- Carries one motor of a racing quadcopter and takes the first hit in a crash.
- Positions from the hub's centre, x to the nose, y to the left: motor axis (82.5, 65); M3 hub screws (19.5, 19.5) and (15.25, 15.25).
- A 2 mm plate lies under the hub end. A 5 mm post stands on top, round the outer screw.
- Three more arms fill the other quarters, so this one stays within positive x and y. They should steady each other.
- Motor: 28 mm across, M3 holes on a 16 x 19 mm cross at 45 degrees to the arm, shaft clip needing 6 mm.
- A brace lies under the motor end, located by a 2 mm pin at (86.1, 60.0) that enters 2 mm from below.
- Loads: 14 N thrust; 50 N upwards, 24 mm beyond the motor's axis.
- 4,000 a year of this hand, and as many mirrored.

Bending at the outer hub screw decides the section: 50 N x 101.7 mm = 5,090 N mm. I use 4 mm FR4 with its warp along the arm. The shank is 10 mm wide and swells to 11.8 mm round that hole. This leaves 8.6 x 4²/6 = 22.9 mm³ and 222 MPa, just over half of the laminate's 415 MPa.

The root ends in two square faces that butt against the neighbouring arms, so the arms key each other.

Beyond the motor a pointed guard reaches 24.5 mm from the axis, 10 mm past the motor's rim. A window lightens it. Four radial slots take screws from 16 to 19 mm apart, round a 7 mm hole for the clip.

The outline is routed. Turned over, the same blank makes the other hand, so the pin hole is drilled afterwards in a jig. It is 2.2 mm deep to its shoulder and leaves the motor's face whole.

CAD program (CadQuery, mm):

```python
"""Arm. The front left and the rear right arm, solid from root to guard.

The origin is on the motor's axis, at the arm's underside; x runs outward along the arm, 35.8 degrees to the left of the nose, and z is up.
"""

import math
import cadquery as cq

ARM_T = 4
PLATE_T = 2  # bottom plate, braces
INSIDE_R = 1.1  # smallest inside corner of a routed window
M3_HOLE = 3.2
PIN_D = 2
PIN_L = 4
MOTOR_X, MOTOR_Y = 165 / 2, 130 / 2  # 127 mm propellers pass each other by 3
STACK = 30.5 / 2  # flight controller standard: M3 on a 30.5 square
POST = 39 / 2  # clears a 36 board with round corners
SPARE_HOLE, SPARE_HOLE_D = (4.8, 9), 2.5  # left empty
CENTRE_HOLE_D = 3.2  # left open where the four roots meet
DRILL_ANGLE = 118
ARM_W = 10
ARM_L = math.hypot(MOTOR_X - POST, MOTOR_Y - POST)
ARM_ANGLE = math.degrees(math.atan2(MOTOR_Y - POST, MOTOR_X - POST))
PAD_HALF = [(28.2, 0, 2), (11.5, 6.2, 6), (6.8, 12, 2), (-1.5, 8.4, 3), (-6, 11.8, 1.8), (-15, ARM_W / 2, 14)]
GUARD_WINDOW_HALF = [(18, 0, INSIDE_R), (7.8, 3.9, INSIDE_R)]
SHAFT_HOLE_D = 7
MOTOR_PCD = (16, 19)  # motor standard for 22 mm stators: M3 on a 16 x 19 cross
MOTOR_SLOT_R = sum(MOTOR_PCD) / 4
MOTOR_SLOT_RUN = (MOTOR_PCD[1] - MOTOR_PCD[0]) / 2
ROOT_SIDE = ARM_W / math.sqrt(2)  # the root runs along the hub's diagonal
ROOT = [(9.5, 9.5 + ROOT_SIDE, 8), (0, 11.5, 0.5), (0, 0, 0), (ROOT_SIDE, 0, 1)]
KNEE_R = 20
KNEE_W, KNEE_RUN = 12, 11  # over the bottom plate the arm swells round the post's hole, where it is bent most
PAD_PIN = (0, -6.2)
PIN_HOLE_DEPTH = PIN_L - PLATE_T + 0.2


def turned(x, y, angle, about=(0, 0)):
    """The point x, y of a frame that lies at about and is turned by angle."""
    c, s = math.cos(math.radians(angle)), math.sin(math.radians(angle))
    return about[0] + c * x - s * y, about[1] + s * x + c * y


def on_arm(x, y):
    """A point of the hub in the coordinates of the front left arm."""
    return turned(x - MOTOR_X, y - MOTOR_Y, -ARM_ANGLE)


def other_side(half):
    """The corners that mirror these about the x axis, in the order that goes on round."""
    return [(x, -y, *rest) for x, y, *rest in reversed(half) if y]


def both_sides(half):
    return half + other_side(half)


def outline(corners):
    """A sketch through the corners, each rounded to its radius."""
    points = [(x, y) for x, y, r in corners]
    shape = cq.Sketch().polygon([*points, points[0]])
    for x, y, r in corners:
        if r:
            shape = shape.reset().vertices(cq.selectors.NearestToPointSelector((x, y, 0))).fillet(r)
    return shape.reset()


def drill_point(d):
    """The length of the cone at the end of a drilled hole."""
    return d / 2 / math.tan(math.radians(DRILL_ANGLE / 2))


knee = KNEE_W / 2 * math.tan(math.radians(45 - ARM_ANGLE) / 2)
root = [(*on_arm(x, y), r) for x, y, r in ROOT]
half = [*PAD_HALF, (KNEE_RUN - ARM_L, ARM_W / 2, KNEE_R)]
edge = outline([*half, (-ARM_L - knee, KNEE_W / 2, KNEE_R), *root, (-ARM_L + knee, -KNEE_W / 2, KNEE_R), *other_side(half)])
window = outline(both_sides(GUARD_WINDOW_HALF))

point = PIN_HOLE_DEPTH + drill_point(PIN_D)
pin_hole = (
    cq.Workplane("XZ", origin=(*PAD_PIN, 0))
    .polyline([(0, 0), (PIN_D / 2, 0), (PIN_D / 2, PIN_HOLE_DEPTH), (0, point)])
    .close()
    .revolve(360, (0, 0, 0), (0, 1, 0))
)

arm = (
    cq.Workplane("XY")
    .placeSketch(edge)
    .extrude(ARM_T)
    .cut(cq.Workplane("XY").placeSketch(window).extrude(ARM_T))
    .pushPoints([(0, 0)])
    .circle(SHAFT_HOLE_D / 2)
    .cutThruAll()
    .polarArray(MOTOR_SLOT_R, 45, 360, 4)
    .slot2D(MOTOR_SLOT_RUN + M3_HOLE, M3_HOLE)
    .cutThruAll()
    .pushPoints([on_arm(POST, POST), on_arm(STACK, STACK)])
    .circle(M3_HOLE / 2)
    .cutThruAll()
    .pushPoints([on_arm(*SPARE_HOLE)])
    .circle(SPARE_HOLE_D / 2)
    .cutThruAll()
    .pushPoints([on_arm(0, 0)])
    .circle(CENTRE_HOLE_D / 2)
    .cutThruAll()
    .cut(pin_hole)
)

result = arm
```
